The inner end of an aircraft's tail panel needs a rib that carries the rudder's servo and passes the panel's twist to the fuselage. Measure x aft from the rudder's hinge line. The skins leave a symmetrical space from x -297 to a rear spar at x -24, at most 46 mm high. A 20 mm spar tube passes through at x -90, an 8 mm locating dowel at x -255 and a 16 mm electrical plug at x -222, all on the middle line. The servo's case is 66 × 30, centred at x -152.5, with four M4 screws on a 76 × 18 pattern. It gives 8 N m, 14 at peak. The panel's air load of 315 N twists it by about 20 N m. Make 20 a year.

The servo's screws need threads in the rib itself, and its window takes most of the height. So the rib is 6 mm aluminium, laser-cut, drilled and tapped M4; plywood would not hold those threads.

The outline follows the inside of the skins with 0.1 mm for glue and ends at the rear spar. The servo window is 66.5 × 30.5 mm, a quarter of a millimetre clear on each side. At least 6 mm of metal remains above and below it to join the rib's front to its back.

Spar, dowel and plug holes have 0.1 to 0.2 mm for glue. Spar and dowel stand 165 mm apart, so a twist of 20 N m becomes about 120 N at each. The plug lies between dowel and servo, with nearly 23 mm of metal to the nearest servo screw.

The part in CadQuery (millimetres):

```python
"""Tail root rib."""

import math

import cadquery as cq

GLUE = 0.1
PLY = 6
PUSHROD = 136
TAIL_PANEL = 790
TAIL_R = 12
TAIL_SKIN = 2
TAIL = [(0, 300, 20.5), (TAIL_PANEL, 140, 10.5)]
TAIL_RIBS = [3, 400, TAIL_PANEL]
TAIL_SPAR_X, TAIL_SPAR_D, TAIL_REAR_SPAR, TAIL_DOWEL_X, TAIL_DOWEL_D = -90, 20, -24, -255, 8
TAIL_PLUG_X, TAIL_PLUG_D = -222, 16
SERVO = (66, 30, 56)
SERVO_AXIS = 16.5
SERVO_HOLES = (76, 18)


def spaced(first, last, count):
    return [first + (last - first) * k / (count - 1) for k in range(count)]


def foil_point(nose, bulge, heel, u, inset=0):
    """The upper side of an aerofoil, from the leading edge (u = 0) to the hinge line (u = 1), where it is heel high."""
    x, z = -nose * (1 - u * u), 2.6 * bulge * u * (1 - u * u) + heel * u * u
    dx, dz = 2.6 * bulge * (1 - 3 * u * u) + 2 * heel * u, -2 * nose * u
    length = math.hypot(dx, dz)
    return x + dx / length * inset, z + dz / length * inset


def foil_top(nose, bulge, heel, inset=0):
    return [foil_point(nose, bulge, heel, t * (0.35 + 0.65 * t), inset) for t in spaced(0, 1, 19)]


def tail_top(y, inset=0):
    """The upper side of the section at y, on straight lines between the rows."""
    a, b = TAIL
    t = (y - a[0]) / (b[0] - a[0])
    root, tip = (foil_top(nose, bulge, TAIL_R, inset) for _, nose, bulge in TAIL)
    return [(p[0] + (q[0] - p[0]) * t, p[1] + (q[1] - p[1]) * t) for p, q in zip(root, tip)]


def flipped(points):
    return [(x, -z) for x, z in points]


top = tail_top(TAIL_RIBS[0] + PLY / 2, TAIL_SKIN + GLUE)
bottom = flipped(top)[::-1]
knots = list(range(len(top)))
servo_x = SERVO_AXIS - SERVO[0] / 2 - PUSHROD
ear_holes = [(servo_x + a * SERVO_HOLES[0] / 2, b * SERVO_HOLES[1] / 2) for a in (-1, 1) for b in (-1, 1)]

rib = (
    cq.Workplane("XZ", origin=(0, PLY / 2, 0))
    .spline(top, parameters=knots)
    .lineTo(*bottom[0])
    .spline(bottom, parameters=knots)
    .close()
    # window and screw holes for the servo
    .pushPoints([(servo_x, 0)]).rect(SERVO[0] + 0.5, SERVO[1] + 0.5)
    .pushPoints(ear_holes).circle(4 / 2)
    # spar, dowel and plug
    .pushPoints([(TAIL_SPAR_X, 0)]).circle((TAIL_SPAR_D + GLUE) / 2)
    .pushPoints([(TAIL_DOWEL_X, 0)]).circle((TAIL_DOWEL_D + GLUE) / 2)
    .pushPoints([(TAIL_PLUG_X, 0)]).circle((TAIL_PLUG_D + 2 * GLUE) / 2)
    .extrude(PLY)
)

# the rib ends at the rear spar
behind = cq.Workplane("XY", origin=(TAIL_REAR_SPAR, 0, 0)).box(100, 100, 100, centered=(False, True, True))

result = rib.cut(behind)
```
